This is the seal along the front and the rear of a chest freezer's lid. Two short runs complete the loop. Measures in mm, inwards from the lid's outer edge and down from its underside.

- Lid: the steel skin's folded edge ends 15 in. The plastic liner, 1.3 thick, starts 17 in. Foam fills the lid above both.
- The liner turns downwards 35 in.
- Cabinet rim: a flat land from 1.5 to 27.5 in, 16 down when shut.
- A lock cam passes 8 to 10 in.
- The lid can press the whole loop, 3.8 m, with only about 25 N.
- In the cold the lid's middle rises by about 2, and the seal must still touch.
- It runs at -18 °C inside and 32 °C outside.
- Outer corners of the loop: 1,307 apart along this side.
- 200,000 a year.

The lid offers 25 N / 3.8 m, about 6.6 N per metre, so the seal must be very soft over a long travel. A solid strip would hold the lid up. I use a hollow bellows of TPE, 60 Shore A, with 0.6 mm walls and two folds 6.5 mm deep on each side, which bend instead of being crushed.

It is 20 mm high when free and 16 mm when shut: 4 mm of squeeze. A rise of 2 mm in the lid's middle leaves 2 mm, which touches but has little in reserve.

The bellows is 18.5 mm wide and starts 11.5 mm in, clear of the cam. Its lower end narrows to land 14.5 to 27 mm in, on the flat of the rim.

A 2.25 mm stem is pinched in the 2 mm gap between skin and liner. Above it a flange laps the liner by 6 mm, and the foam locks it. The section is extruded, mitred at 45° and welded.

Without vents, the welded loop would have no way out for its air. The 4 mm squeeze takes about 48 of the 222 mm² inside the bellows, but 6.6 N per metre on a land 12.5 mm wide holds back only about 0.5 kPa. The lid would ride up on the trapped air, or the walls would bulge towards the cam. So each long run has four 2 mm vent holes, about 327 mm apart, pierced before welding. They go through the freezer-side wall only, 16 mm below the lid's underside with the seal free; the outer wall stays whole. The short runs breathe through the corners, so the welds must leave these open inside.

CAD program (FreeCAD, mm):

```python
"""Long gasket, drawn free. y runs inwards from its outer side, 11.5 in from the lid's edge; z is height above the floor, the lid's underside at 816."""

import FreeCAD as App
import Part
from FreeCAD import Vector

X = 665
RIM = 800
LID_Z = 816
RETURN = 15
LINER = 1.3
LINER_EDGE = 17
GASKET_OUT, GASKET_IN, GASKET_Z = 11.5, 30, RIM - 4  # its squeeze takes up the bow of the cold lid
GASKET_WALL, GASKET_FOLD, GASKET_FOOT = 0.6, 6.5, 1.2  # 60 Shore A
GASKET_TOP = LID_Z + LINER + GASKET_FOOT
GASKET_VENTS, GASKET_VENT_D, GASKET_VENT_Z = 4, 2, LID_Z - 16  # on the flat of the wall, below the folds


def polygon_face(points):
    return Part.Face(Part.makePolygon(points + points[:1]))


def gasket_strip(length):
    """Soft bellows of two folds a side, and a foot that takes the liner's edge; measured from its outside."""
    w = GASKET_IN - GASKET_OUT
    folds = [(GASKET_FOLD * (k % 2), LID_Z - 1.5 - 3 * k) for k in range(5)]
    side = [(0, LID_Z), *folds, (0, GASKET_Z + 2), (3, GASKET_Z)]
    outline = side + [(w - u, z) for u, z in reversed(side)]
    profile = polygon_face([Vector(-length / 2, y, z) for y, z in outline])
    bulb = profile.extrude(Vector(length, 0, 0))
    hollow = profile.makeOffset2D(-GASKET_WALL, join=2).extrude(Vector(length, 0, 0))
    a, b = RETURN - 0.25 - GASKET_OUT, LINER_EDGE - GASKET_OUT  # squeezed between skin and liner
    foot_outline = [
        (a, LID_Z),
        (b, LID_Z),
        (b, LID_Z + LINER),
        (b + 6, LID_Z + LINER),
        (b + 6, GASKET_TOP),
        (a, GASKET_TOP),
    ]
    foot = polygon_face([Vector(-length / 2, y, z) for y, z in foot_outline]).extrude(Vector(length, 0, 0))
    return bulb.cut(hollow).fuse(foot).removeSplitter()


length = 2 * (X - GASKET_OUT)

# both ends mitred at 45 degrees, full length along the outside
mitre = polygon_face(
    [Vector(-length / 2 - 1, -1, 0), Vector(length / 2 + 1, -1, 0), Vector(0, length / 2, 0)]
).extrude(Vector(0, 0, GASKET_TOP + 1))

# through the freezer-side wall only, they let out the air that the squeeze displaces
vents = [
    Part.makeCylinder(
        GASKET_VENT_D / 2,
        3,
        Vector((i - (GASKET_VENTS - 1) / 2) * length / GASKET_VENTS, GASKET_IN - GASKET_OUT + 1, GASKET_VENT_Z),
        Vector(0, -1, 0),
    )
    for i in range(GASKET_VENTS)
]

result = gasket_strip(length + 10).common(mitre).cut(Part.makeCompound(vents)).removeSplitter()
Part.show(result)
```
